A gantry carriage needs a shelf behind its upright plate for cable chains and small devices. Measure back from the plate's front face and sideways from its centre. The plate is 620 wide and 25 thick, with its upper corners cut off 50 x 50 and M6 threads in its top edge at −245, −190, 150 and 240.

The shelf carries, as back / sideways:
- ram chain post, 39 / 170
- bridge chain hanger, foot from 444 to 504 / 272
- I/O box, 174 / 170, M5 116 apart front to back
- air regulator, 194 / −272, M5 56 apart front to back
- earth screw M5, 404 / 210

Post and hanger are welded on, and a separate rib supports the shelf at 240. It is 5 thick, 15 deep at the rear and 40 at the plate, and bears on the plate's back. A drive rises through the shelf, from 25 to 198 back and −198 to −42 sideways, and is withdrawn rearward. The chains load the rear with up to 100 N, through the hanger at 626 back. Forty a year.

The devices lie around the drive, so the shelf becomes a frame: 620 wide, 509 deep, with a window of 406 x 365. The window runs far behind the drive, which can be drawn back without removing the shelf.

The side with the I/O box and chains is 180 wide, the regulator's side 75, and a bar of 80 joins them at the rear. A strip of 23 along the front lies on the plate's top edge and takes the four M6 screws.

I choose S235 sheet 5 thick: it takes M5 threads directly and welds easily to post, hanger and rib. The narrow arm has no rib, so its outer edge is bent down to a lip 40 high. The lip only stiffens the arm, since it passes the plate's cut corner without touching it. The chains' 100 N go through the rib: they act 601 behind the plate and make 60 N m there, and even the rib alone would see no more than about 65 N/mm².

One laser blank and one bend make it. Its edges are broken by hand before painting. The threads and a circle of 20 round the earth screw, on top, are masked, so that the earth lug lies on bare steel.

The part in build123d (millimetres):

```python
"""First deck.

x points forward from the centre of the bridge's beam; the plate's front face is at x = 214, so what lies so far back is at x = 214 - back.
y is sideways from the plate's centre, and z = 0 is the plate's top edge.
"""

import math
from collections import namedtuple
from build123d import *

BEAM = 250
HALF = BEAM / 2
RAIL_T = 20
SCREW_PITCH = 100
PAD_T = 12
RAIL_MID = HALF + PAD_T + RAIL_T / 2  # from a beam's centre
Roller = namedtuple("Roller", "d tread stud collar wall socket")
LIGHT_ROLLER = Roller(30, 14, 12, 15, 12, 28)
Block = namedtuple("Block", "edge face half length top stagger screw screw_at screw_l")
BLOCK = Block(LIGHT_ROLLER, LIGHT_ROLLER, 42, 116, 36, 22, 10, 47, 90)
PLATE_T = 25
PLATE_X = RAIL_MID + BLOCK.half
PLATE_FRONT = PLATE_X + PLATE_T
PLATE_HALF = 310
DECK_T, DECK_LIP, DECK_LEFT, DECK_RIGHT, DECK_REAR, DECK_BAR = 5, 40, -235, 130, -295, 80
DECK_SCREWS = (-245, -190, 150, 240)
EARTH_AT = (-190, 210)
IO_BOX, IO_AT = (100, 60, 35), (40, 170)
REGULATOR_AT = [(20, -272), (-90, 170)]
Y_TRAY_X = -376
Y_LANE = 36
Y_CHAIN_END = 240
CHAIN_SCREW = 25
CHAIN_SCREWS = 30
UP = (0, 0, 1)
HANGING = (Align.CENTER, Align.CENTER, Align.MAX)
PITCH = {4: 0.7, 5: 0.8, 6: 1, 8: 1.25, 10: 1.5, 12: 1.75, 20: 2.5, 36: 2}
CORE = {4: 3.3, 5: 4.2, 6: 5, 8: 6.8, 10: 8.5, 12: 10.2, 20: 17.5, 36: 34}
CLEAR = {4: 4.5, 5: 5.5, 6: 6.6, 8: 9, 10: 11, 12: 13.5, 20: 22}
COUNTERBORE = {4: 8, 5: 10, 6: 11, 8: 15, 10: 18, 12: 20}
COUNTERSINK = {5: 11.4, 6: 13.6, 8: 18.2}
DRILL_POINT = 0.3
DRESSED = 0.3  # cut edges of pieces too large to tumble are broken so far with a hand tool, before coating
Holes = namedtuple("Holes", "kind d out points depth through sunk cone pitch", defaults=(True, None, 0, 0))


def passing(size, out, points, wall, sunk=0, coned=False):
    """Clearance holes for screws of that size: plain, counterbored so deep, or countersunk."""
    return Holes("drilled", CLEAR[size], out, points, wall, True, (COUNTERBORE[size], sunk) if sunk else None, COUNTERSINK[size] if coned else 0)


def tapped(size, out, points, depth, through=False, pitch=None):
    return Holes("tapped", size, out, points, depth, through, pitch=pitch or PITCH[size])


def pilot(holes):
    """Diameter and depth of the drill that goes first."""
    if holes.kind == "tapped":
        return CORE[holes.d] if holes.pitch == PITCH.get(holes.d) else holes.d - holes.pitch, holes.depth + 2 * holes.pitch
    return (round(holes.d - 0.2, 1), holes.depth + 1) if holes.kind == "reamed" else (holes.d, holes.depth)


def facing(point, out, across=None):
    return Location(Plane(point, x_dir=across, z_dir=out))


def drill(table):
    """Cuts a table of holes out of the part that is being built."""
    for holes in table.values():
        mouths = [facing(p, holes.out) for p in holes.points]
        with Locations(*mouths):
            Cylinder(holes.d / 2, holes.depth, align=HANGING, mode=Mode.SUBTRACT)
            if holes.sunk:
                Cylinder(holes.sunk[0] / 2, holes.sunk[1], align=HANGING, mode=Mode.SUBTRACT)
            if holes.cone:
                Cone(holes.d / 2, holes.cone / 2, (holes.cone - holes.d) / 2, align=HANGING, mode=Mode.SUBTRACT)
        if not holes.through:
            d, depth = pilot(holes)
            with Locations(*mouths):
                Cylinder(d / 2, depth, align=HANGING, mode=Mode.SUBTRACT)
            with Locations(*[m * Pos(0, 0, -depth) for m in mouths]):
                Cone(0, d / 2, DRILL_POINT * d, align=HANGING, mode=Mode.SUBTRACT)


def row(count, middle=0, pitch=SCREW_PITCH):
    return [middle + (k - (count - 1) / 2) * pitch for k in range(count)]


def folded(corners, t):
    """The section of a bent sheet in the YZ plane; its inner radius is one and a half thicknesses, or one in thin sheet."""
    radius = bend_radius(t) + t / 2
    with BuildSketch(Plane.YZ) as section:
        points = [Vector(c) for c in corners]
        ways = [(b - a).normalized() for a, b in zip(points, points[1:])]
        left = [Vector(-w.Y, w.X) * (t / 2) for w in ways]
        mitres = [left[0], *(a + b for a, b in zip(left, left[1:])), left[-1]]
        Polygon(*[p - m for p, m in zip(points, mitres)], *[p + m for p, m in zip(points, mitres)][::-1], align=None)
        for p, m, a, b in zip(points[1:], mitres[1:], ways, ways[1:]):
            turn = a.cross(b).Z
            for side in (1, -1):
                fillet(section.vertices().sort_by_distance(p + m * side)[0], radius - side * turn * t / 2)
    return section.sketch


def bend_radius(t):
    return t if t < 3 else 1.5 * t


def rims(sheet, t):
    """The cut edges of a bent sheet, where its two skins end."""
    faces = {}
    for face in sheet.faces():
        for edge in face.edges():
            faces.setdefault(edge, []).append(face)
    in_skins = {edge: pair for edge, pair in faces.items() if not math.isclose(edge.length, t)}
    return [edge for edge, (a, b) in in_skins.items() if a.normal_at(edge @ 0.5).dot(b.normal_at(edge @ 0.5)) < 0.5]


DECK = [(DECK_T / 2 - PLATE_HALF, DECK_T - DECK_LIP), (DECK_T / 2 - PLATE_HALF, DECK_T / 2), (PLATE_HALF, DECK_T / 2)]
Y_LANES = (Y_TRAY_X - Y_LANE, Y_TRAY_X + Y_LANE)
IO_SCREWS, REGULATOR_SCREWS = row(2, 0, IO_BOX[0] + 16), row(2, 0, 56)


def deck_holes(k):
    table = {"plate": passing(6, UP, [(PLATE_X + PLATE_T / 2, y, DECK_T) for y in DECK_SCREWS], DECK_T),
             "box": tapped(5, UP, [(IO_AT[0] + x, IO_AT[1], DECK_T) for x in IO_SCREWS], DECK_T, True),
             "regulator": tapped(5, UP, [(REGULATOR_AT[k][0] + x, REGULATOR_AT[k][1], DECK_T) for x in REGULATOR_SCREWS], DECK_T, True),
             "earth": tapped(5, UP, [(*EARTH_AT, DECK_T)], DECK_T, True)}
    if k:
        table["chain"] = tapped(5, UP, [(x, Y_CHAIN_END - CHAIN_SCREW, DECK_T) for x in row(2, Y_LANES[1], CHAIN_SCREWS)], DECK_T, True)
    return table


k = 0
left = DECK_REAR
right = DECK_REAR

strip, free = PLATE_X + 2, -PLATE_HALF - 10
with BuildPart() as sheet:
    extrude(folded(DECK, DECK_T), amount=-Y_LANES[0], both=True)
    with BuildSketch(Plane.XY.offset(DECK_T)):
        Polygon((left, free), (PLATE_FRONT, free), (PLATE_FRONT, PLATE_HALF), (right, PLATE_HALF), (right, DECK_RIGHT), (left, DECK_RIGHT) if k else (left, 0), align=None)
        back = left + DECK_BAR if left == right else right - 20
        with Locations((back, DECK_LEFT)):
            RectangleRounded(strip - back, DECK_RIGHT - DECK_LEFT, 10, align=(Align.MIN, Align.MIN), mode=Mode.SUBTRACT)
    extrude(amount=-DECK_LIP, mode=Mode.INTERSECT)
    chamfer(rims(sheet, DECK_T), DRESSED)
    drill(deck_holes(k))

result = sheet.part
```
